- Driver's seat and controls for a toy crane's cab, seen only through smoked windows. The main one is 8 mm wide, in front.
- Stands on a floor that is open but for a round boss, 4.5 mm across its flat top, and a rim level with it. The boss has one locating hole, 2.2 mm in diameter and 3 mm deep. Take this hole as datum, x forward. On the side that narrows, the rim begins 3.2 mm from the hole as far as x -1, then closes in to 2.2 mm at x 4.
- Free room at floor level: 9 mm forward and 10 mm back; 4.3 mm to one side; 4.7 mm to the other, narrowing evenly from x -1 to 2.8 mm at x 9. The sides close in by 1° with height. Height is 22 mm over the seat.
- Carries no load, but must not rattle or come loose when the toy is dropped.
- Goes in before the cab is closed, and is never reached again.
- 50,000 a year.

Behind smoked glass only the outline counts, so a seat, a backrest and a console with two levers are enough. They stand on one 1.2 mm floor and make a single ABS moulding from a two-plate tool.

The unit is 6.6 mm wide, which leaves about 0.4 mm at the tightest corner, where the cab narrows. The backrest reaches 18 mm, below the 22 mm roof. The seat block would be a 7 x 6.6 x 8 mm lump, so it is cored from below to walls of about 1.3 mm. Backrest and console are about 2 mm thick and stay solid. The levers are 1.1 mm pins, tapered to draw.

A 2 mm peg, 2.8 mm long, drops into the boss's hole and sets the position. A round peg can't stop the unit turning, so its floor is cemented down as well: to the boss, on a ring of about 12 mm² round the peg, and to the rim where it lies on it.

The part in OpenSCAD (millimetres):

```openscad
// Interior. The origin is at floor level, 4.6 mm behind the locating hole.

$fn = 96;

DRAFT = 1;
PIN = 2;
INTERIOR_PEG = 4.6;
eps = 0.01;

// A drafted boss or core pin, d across at z0.
module post(x, y, z0, z1, d, angle = DRAFT) {
    h = z1 - z0;
    translate([x, y, z0])
        cylinder(h = h, r1 = d / 2, r2 = d / 2 - h * tan(angle));
}

// The plan at z0, narrowing toward z1.
module block(x0, x1, y0, y1, z0, z1, angle = DRAFT) {
    h = z1 - z0;
    size = [x1 - x0, y1 - y0];
    inset = 2 * h * tan(angle);
    translate([(x0 + x1) / 2, (y0 + y1) / 2, z0])
        linear_extrude(height = h, scale = [1 - inset / size.x, 1 - inset / size.y])
            square(size, center = true);
}

difference() {
    union() {
        // floor, seat, back
        block(-4, 8.8, -3.3, 3.3, 0, 1.2);
        block(-4, 3, -3.3, 3.3, 0, 8);
        block(-3.8, -2, -3, 3, 8, 18);

        // console and levers
        block(6.4, 8.4, -2.5, 2.5, 0, 11);
        for (y = [1.5, -1.5])
            post(7.4, y, 11, 13.5, 1.1);

        // peg
        translate([INTERIOR_PEG, 0, -2.8])
            cylinder(h = 2.8 + eps, d = PIN);
    }

    // hollow under the seat
    block(-2.7, 1.7, -2, 2, -eps, 6.7);
}
```
